A small toy motor drives its gearbox through a round rubber belt, and this is the pulley on the motor's shaft. Measure along the shaft from the motor's mounting face.

The shaft is 2.0 mm in diameter and ends at 9 mm. A straight knurl, 2.07 mm across, runs from 4 to 8 mm. The housing leaves room from 3.0 to 10 mm. The belt is 1.2 mm thick and its middle runs at 6.6 mm. The driven pulley's axis is 14 mm away; its rim has a radius of 10.1 mm and its belt runs at a radius of 9.5 mm. The belt stage must reduce 3.8 to 1.

Speed is about 12,200 rpm, a little more on fresh cells. The highest torque, when the toy's clutch slips, is 0.7 mN·m. It runs indoors, near a child's ear, for the life of the toy. Quantity: 100,000 a year.

The ratio fixes the belt's running radius: 9.5 / 3.8 = 2.5 mm. At 0.7 mN·m the belt pulls with only 0.28 N, so grip on the shaft and true running matter more than strength.

I mould it in acetal, which is stiff and takes a press fit. Two slides form the groove, a 60° vee that wedges the belt. The vee helps because the small pulley has only 120° of wrap. Its floor has a radius of 1.8 mm, which leaves 0.8 mm of plastic round the bore.

The rim is 6.2 mm across and 3.8 mm wide. It clears the driven pulley by 14 - 10.1 - 3.1 = 0.8 mm. A 4.4 mm hub on the motor's side brings the length to 5.3 mm, from 3.2 to 8.5 mm, so the bore covers the whole knurl. The bore is 1.98 mm: a light press on the plain shaft, and 0.09 mm on the knurl, which carries the torque.

CAD program (CadQuery, mm):

```python
"""Motor pulley, on the z axis. The motor's mounting face is at z = 121 and its shaft points down, so a place in the brief is 121 - z."""

import math
import cadquery as cq

DRAFT = 1
SHAFT_D = 2
BELT_Z = 114.4
BELT_D = 1.2
PULLEY_R = (2.5, 9.5)
PULLEY_W = 3.8


def turned(points):
    """A body of revolution about z from its section (radius, z)."""
    return cq.Workplane("XZ").polyline(points).close().revolve(360, (0, 0, 0), (0, 1, 0))


def belt_groove(r, z):
    """A vee of 60 degrees in which the belt's middle runs at radius r."""
    flank = math.tan(math.radians(30))
    return turned([
        (r - 0.7, z - (BELT_D - 0.7) * flank),
        (r + 2, z - (BELT_D + 2) * flank),
        (r + 2, z + (BELT_D + 2) * flank),
        (r - 0.7, z + (BELT_D - 0.7) * flank),
    ])


def pulley_blank(r):
    return cq.Workplane("XY", origin=(0, 0, BELT_Z - PULLEY_W / 2)).circle(r + 0.6).extrude(PULLEY_W)


hub = turned([
    (0, BELT_Z),
    (2.2, BELT_Z),
    (2.2 - 3.4 * math.tan(math.radians(DRAFT)), BELT_Z + 3.4),
    (0, BELT_Z + 3.4),
])

pulley = (
    pulley_blank(PULLEY_R[0])
    .union(hub)
    .cut(belt_groove(PULLEY_R[0], BELT_Z))
    .faces(">Z")
    .workplane()
    .hole(SHAFT_D - 0.02)
)

result = pulley
```
